- Closes the lower end of a short hydraulic cylinder, bore 100, outside 120, that works the clamp of a sheet folder at 170 bar.
- Heights are from the axis of the cylinder's base pin. The base eye, 80 x 50 in plan, ends at 40 and carries the cap.
- With the clamp open, the piston comes to rest on the cap at 82.
- An oil port enters the barrel at 88, through a welded boss of 28 diameter.
- The barrel's foot has a 7 mm weld bevel. Its height is open, but the boss must stay 15 clear of that seam.
- Loads: 133 kN down on the eye while clamping. While opening, with the piston at rest on the cap, the oil lifts the barrel off it with 106 kN.
- No leaks are allowed. 120 a year.

Two welds that meet are where a cylinder tends to leak, so the port's boss fixes this shape. The boss reaches down to 74. Less 15 clear and 7 of bevel, the barrel's foot must stand at 52.

The cap is therefore a 12 mm flange, from 40 to 52, with a solid spigot that rises 30 inside the barrel to meet the piston at 82. A flat cap at 52 would leave the piston without its stop.

It is turned from S355, which welds well to barrel and eye. The flange is 120 across, flush with the barrel. The spigot is 99.7, so it centres the barrel for welding and still slips in. Its edge is chamfered by 1.

The seam carries the 106 kN: with a 7 mm throat at about 113 diameter, 106,000 / (π × 113 × 7) = 43 MPa. The clamping force goes straight down through 42 mm of solid steel into the eye.

The part in build123d (millimetres):

```python
"""Clamping cap."""

from build123d import *

CLAMP_TUBE = (100, 120)
CAP_Z = (40, 52, 82)


def outline(*corners):
    with BuildSketch() as shape:
        Polygon(*corners, align=None)
    return shape.sketch


def lathe(*corners):
    """Half section (radius, z) of a turned piece."""
    return Plane.XZ * outline(*corners)


tube = CLAMP_TUBE

spigot, outside = tube[0] / 2 - 0.15, tube[1] / 2
with BuildPart() as cap:
    revolve(lathe((0, CAP_Z[0]), (outside - 1, CAP_Z[0]), (outside, CAP_Z[0] + 1), (outside, CAP_Z[1]), (spigot, CAP_Z[1]), (spigot, CAP_Z[2] - 1), (spigot - 1, CAP_Z[2]), (0, CAP_Z[2])), Axis.Z)

result = cap.part
```
